A narrow strip of deck has to close the gap between a moving blade and the side cover on a wafer robot's head. x from the middle, y outward from the blade's outer face, z from the tops of the head's end plates.
- Supports: only the two end plates, at x ±234 to ±240, reaching out to y 9.5; tappable.
- Blade: runs along x at y 0. Keep 1.5 mm away.
- Side cover: inner face at y 9.5, stepping out to y 25.5 between x ±192. Follow it closely.
- Overhead: the moving stage's floor at z 14; its skirts pass at z 3, from y 17 outward.
- Suction inside, so gaps stay small and the strip mustn't sag.
- Each robot takes two: 120 a year. Visible and polished.

Neighbours draw the outline: 480 mm long, 7.7 mm wide at the ends and 23.7 mm in the middle, with 0.3 mm to the side cover and 1.5 mm to the blade. The open question is stiffness, since the strip hangs between supports 468 mm apart.

Flat 1 mm stainless 304 would sag about 3 mm under its own weight. An upturned lip along the blade side, 7 mm high over the sheet's underside, cuts that to a few tenths. The lip stands at y 1.5 to 2.5, inside the stage's skirts, and its top is 7 mm below the stage's floor.

The lip is 367 mm long and stops short of the narrow ends, which stay flat to lie on the end plates. Relief cuts at both ends of the bend keep the sheet from tearing there. One M3 screw at each end holds the strip. It is cut by laser, bent once and mirror-polished.

CAD program (build123d, mm):

```python
"""Deck edge. Drawn in the head's place: the end plates' tops lie at z = 57, the blade's outer face at y = -187.5, and outward is -y."""

import math
from typing import NamedTuple
from build123d import *

PITCH = {3: 0.5, 4: 0.7, 5: 0.8, 6: 1, 8: 1.25, 12: 1.75, 16: 2}
CLEARANCE = {3: 3.4, 4: 4.5, 5: 5.5, 6: 6.6, 8: 9, 12: 13.5}
COUNTERBORE = {3: 6.5, 4: 8, 5: 9.5, 6: 11, 8: 15}
DRILL_POINT = 140
SKIN = 1  # polished covers
UP = (0, 0, 1)
DOWN = (0, 0, -1)
CUT = Mode.SUBTRACT
ON = (Align.CENTER, Align.CENTER, Align.MIN)


class Screws(NamedTuple):
    """Like screws: where their heads bear, the way they point, and the grip up to the tapped face."""
    head: str
    d: int
    length: float
    way: tuple
    at: list
    grip: float

    def moved(self, *frames):
        way = (Location((0, 0, 0), frames[0].orientation) * Pos(self.way)).position
        return self._replace(way=tuple(way), at=[tuple((f * Pos(p)).position) for f in frames for p in self.at])

    def side(self, axis, s):
        """Those that lie toward s on an axis."""
        return self._replace(at=[p for p in self.at if p["xyz".index(axis)] * s > 0])

    def places(self, along=0):
        return [Location(Plane(Vector(p) + Vector(self.way) * along, z_dir=self.way)) for p in self.at]

    def threads(self, depth):
        return [{"male": False, "d": self.d, "pitch": PITCH[self.d], "from": tuple(a.position), "to": tuple(b.position)}
                for a, b in zip(self.places(self.grip), self.places(self.grip + depth))]


def pm(size):
    return -size, size


def grid(xs, ys, zs):
    xs, ys, zs = (v if isinstance(v, (tuple, list)) else [v] for v in (xs, ys, zs))
    return [(x, y, z) for x in xs for y in ys for z in zs]


def around(middles, pitch):
    return [m + s for m in middles for s in pm(pitch / 2)]


HEAD_X = 234
HEAD_Y = 197
BULGE_X = 193
BULGE_Y = 214
END_T = 6
TIER_H = 57
END_X = HEAD_X + END_T
BLADE_PLAY, DECK_LIP = 1.5, 7  # between a blade and the sheets beside it; the decks' upturned edges
SLIDE_Y = -124
DECK_SCREWS = Screws("Button", 3, 6, DOWN, grid(-HEAD_X - END_T / 2, around([SLIDE_Y], 90), TIER_H + SKIN), SKIN)
DECK_EDGE_SCREWS = DECK_SCREWS._replace(at=grid(pm(HEAD_X + END_T / 2), 4 - HEAD_Y, TIER_H + SKIN))
RUNNER_Y = 61
BLADE_T = 2.5


def block(x, y, z, mode=Mode.ADD):
    with Locations((sum(x) / 2, sum(y) / 2, sum(z) / 2)):
        Box(abs(x[1] - x[0]), abs(y[1] - y[0]), abs(z[1] - z[0]), mode=mode)


def prism(points, w, plane=Plane.XY, mode=Mode.ADD):
    """An outline drawn out from w[0] to w[1]; a third number in a point is that corner's radius."""
    with BuildSketch(plane.offset(min(w)), mode=Mode.PRIVATE) as outline:
        Polygon(*[p[:2] for p in points], align=None)
        for u, v, radius in [p for p in points if len(p) == 3]:
            fillet(outline.vertices().sort_by_distance((u, v, 0))[0], radius)
    extrude(outline.sketch, abs(w[1] - w[0]), dir=plane.z_dir, mode=mode)


def folded(line, t, w, plane=Plane.XY):
    """Sheet of thickness t on the left of a line, with an inside radius of t at each bend."""
    points = [Vector(p) for p in line]
    lefts = [Vector(UP).cross(b - a).normalized() for a, b in zip(points, points[1:])]
    mitres = [lefts[0], *((a + b) / (1 + a.dot(b)) for a, b in zip(lefts, lefts[1:])), lefts[-1]]
    radii = [(), *((2 * t, t) if a.cross(b).Z > 0 else (t, 2 * t) for a, b in zip(lefts, lefts[1:])), ()]
    near = [(p.X, p.Y, *r[:1]) for p, r in zip(points, radii)]
    far = [((p + m * t).X, (p + m * t).Y, *r[1:]) for p, m, r in zip(points, mitres, radii)]
    prism(near + far[::-1], w, plane)


def holes(places, d, depth, point=False):
    with Locations(*places):
        Cylinder(d / 2, depth, align=ON, mode=CUT)
        if point:
            with Locations((0, 0, depth)):
                Cone(d / 2, 0, d / 2 / math.tan(math.radians(DRILL_POINT / 2)), align=ON, mode=CUT)


def clearance(*patterns, sunk=0):
    for p in patterns:
        holes(p.places(), CLEARANCE[p.d], p.grip)
        if sunk:
            holes(p.places(-sunk), COUNTERBORE[p.d], sunk)


YZ = Plane.YZ  # u = y, v = z, w = x

y, gap = SLIDE_Y - RUNNER_Y - BLADE_T - BLADE_PLAY, 0.3
x, front = BULGE_X - SKIN - gap, SKIN + gap - BULGE_Y
half = [(END_X, y), (END_X, gap - HEAD_Y), (x, gap - HEAD_Y, 2), (x, front, 2)]
with BuildPart() as edge:
    prism(half + [(-u, *rest) for u, *rest in half[::-1]], (TIER_H, TIER_H + SKIN))
    block(pm(x - 6), (y - 3 * SKIN, y), (TIER_H, TIER_H + SKIN), CUT)  # bend relief
    folded([(front, TIER_H), (y, TIER_H), (y, TIER_H + DECK_LIP)], SKIN, pm(x - 8), YZ)
    clearance(DECK_EDGE_SCREWS)

result = edge.part
```
